- Right-hand carrier for two safety shutters that cover a breaker cradle's live jaws. They rise 27 mm as the breaker goes in.
- Datum: x from the cradle's middle, y from its front, z from its underside; shutters open.
- Shutters: rear faces at y = 297.8, ends at x = 193, from z = 149.5 to 189.5 and 263.5 to 303.5.
- Fixed screen behind: y = 301. On it are 7 mm guide sleeves at (x, z) = (200, 172) and (200, 262).
- Lifting lever: x = 203 to 207, top at z = 157, y = 288.
- Return spring: 4.5 N, from a post at x = 202, y = 292, z = 200 up to y = 283, z = 308.
- Live bars, there only while the breaker is in: edges at x = 174, z = 126 to 146 and 240 to 260. Live jaw fingers behind the screen, always there: out to x = 170.25, from y = 303.5 back, up to 10 mm above and below each bar. Steel stays 15 mm away.
- Room: breaker to x = 192, side plate at 210.
- Lift: about 10 N, estimated.
- 4,000 a year.

One bar carries both shutters, so a single lever and spring on this side move them together. It is laser-cut from mild steel, bent to a C, tapped and zinc plated.

Only 3.2 mm lie between the shutters and the screen. Sheet of 3 mm slides there with 0.2 mm to spare and still gives the M3 shutter screws six turns of thread.

The C's two tabs point forward, beside the breaker. The lever pushes up under the lower one, and the spring hooks into the upper one and pulls down.

Two upright slots, 7.2 x 34.5 mm, run on the 7 mm sleeves. They allow 27.5 mm of travel, and their upper ends rest on the sleeves when the shutters are down.

The web starts at x = 189, exactly 15 mm from the live bars. The shutter screws need metal further in, so two ears reach to x = 185.2. These begin 20 mm above each bar, which keeps the distance while the shutters are up.

With the shutters down the bars are gone, but the ears hang beside the live jaw fingers, 14.95 mm across and 2.7 mm in front of them. That is 15.2 mm in a straight line, and leaves 1.3 mm of steel beside the M3 threads. Ears from x = 184 would leave 2.5 mm there, but hang 14.0 mm from the fingers, 1 mm too near.

CAD program (CadQuery, mm):

```python
"""Shutter bar. Carries both shutters; the lever lifts its lower tab and the spring hangs on the upper."""

import cadquery as cq

POLE_PITCH = 126
LOWER_Z = 136
UPPER_Z = 250
SHUTTER_T = 3
SHUTTER_Y = 294.8
SHUTTER_LIFT = 27
SHUTTER_Z = [z + 13.5 for z in (LOWER_Z, UPPER_Z)]  # lower edges, open
SHUTTER_SCREWS, AIR_GAP = [(188, 22), (188, 33)], 15  # the steel keeps this far from the live bars
SHUTTER_GUIDES = [(200, 172), (200, 262)]
SHUTTER_BAR_Z = (157, 308)
SHUTTER_HOOK_Y = 283
SHUTTER_SPRING_X = 202
BAR_W = 96

t, (low, high) = SHUTTER_T, SHUTTER_BAR_Z
front, ((inner, first), (_, last)) = SHUTTER_Y + t, SHUTTER_SCREWS

# The bent strip, with inner radius t and outer radius 2 * t
part = (
    cq.Workplane("YZ", origin=(194, 0, 0))
    .moveTo(276, low)
    .lineTo(front - t, low)
    .tangentArcPoint((2 * t, 2 * t))
    .lineTo(front + t, high - t)
    .tangentArcPoint((-2 * t, 2 * t))
    .lineTo(277, high + t)
    .lineTo(277, high)
    .lineTo(front - t, high)
    .tangentArcPoint((t, -t))
    .lineTo(front, low + 2 * t)
    .tangentArcPoint((-t, -t))
    .lineTo(276, low + t)
    .close()
    .extrude(208 - 194)
)

# The side flange and its two ears for the shutters
side = POLE_PITCH + BAR_W / 2 + AIR_GAP
part = part.union(
    cq.Workplane(origin=(side, front, low + 9)).box(194 - side, t, high - low - 14, centered=False)
)
ear = inner - 2.8  # keeps the air gap to the live jaw fingers with the shutters down
for edge in SHUTTER_Z:
    part = part.union(
        cq.Workplane(origin=(ear, front, edge + first - 5.5))
        .box(194 - ear, t, last - first + 12, centered=False)
    )

# Guide slots
slots = (
    cq.Workplane("XZ", origin=(0, front, 0))
    .pushPoints([(x, z + (SHUTTER_LIFT - 0.5) / 2) for x, z in SHUTTER_GUIDES])
    .rect(7.2, SHUTTER_LIFT + 7.5)
    .extrude(-t)
    .edges("|Y")
    .fillet(3.5)
)

# Shutter screws
screws = (
    cq.Workplane("XZ", origin=(0, front, 0))
    .pushPoints([(x, z + edge) for x, z in SHUTTER_SCREWS for edge in SHUTTER_Z])
    .circle(3 / 2)
    .extrude(-t)
)

# Spring hole in the upper tab
spring_hole = (
    cq.Workplane("XY", origin=(SHUTTER_SPRING_X, SHUTTER_HOOK_Y, high))
    .circle(3.2 / 2)
    .extrude(t)
)

result = part.cut(slots).cut(screws).cut(spring_hole)
```
